Four hand screws centre and hold the die on a press brake's table. Between each screw and the die goes this part. Heights count from the table's top.

- The die is a hardened bar, 75 mm square. Each of its four sides has V grooves, and any side may face the part. The widest groove is 36 mm, in the middle of the side.
- The screw is an M12 with a flat 10 mm tip. It presses squarely toward the die, at height 36 in front and 27 at the back.
- A star knob turns it by hand with about 5 N m, which gives 5 / (0.2 x 0.012) = 2.1 kN.
- The sheet lies on the die's top and must not touch the part.
- The die is slid out lengthwise for turning, often, among dust and scale.
- The yearly need is 800.

A 10 mm screw tip would push into the die's groove and bear on its working flanks. The pad therefore bridges the groove: it stands on the table and is 70 mm high. The 36 mm groove runs from 19.5 to 55.5 mm, so the pad rests on flat steel below and above it. It ends 5 mm under the die's top, clear of the sheet.

It is 8 mm S235, 55 mm wide, laser cut and zinc plated. With the screw over the middle of the widest groove it bends with 2,100 x 36 / 4 / (55 x 8² / 6) = 32 N/mm², so it stays flat. Mild steel is also softer than the die and won't mark it.

The pad is loose. It sets itself flat against the die and lifts away when the screw is opened, so it needs no hole or thread. Its corners are rounded to 2 mm.

The model, in FreeCAD:

```python
"""Die pad."""

import FreeCAD as App
import Part
from FreeCAD import Vector

PAD_W = 55
PAD_H = 70
PAD_T = 8

pad = Part.makeBox(PAD_W, PAD_T, PAD_H, Vector(-PAD_W / 2, -PAD_T / 2, 0))
corners = [e for e in pad.Edges if e.BoundBox.YLength > PAD_T / 2]

result = pad.makeFillet(2, corners)
Part.show(result)
```
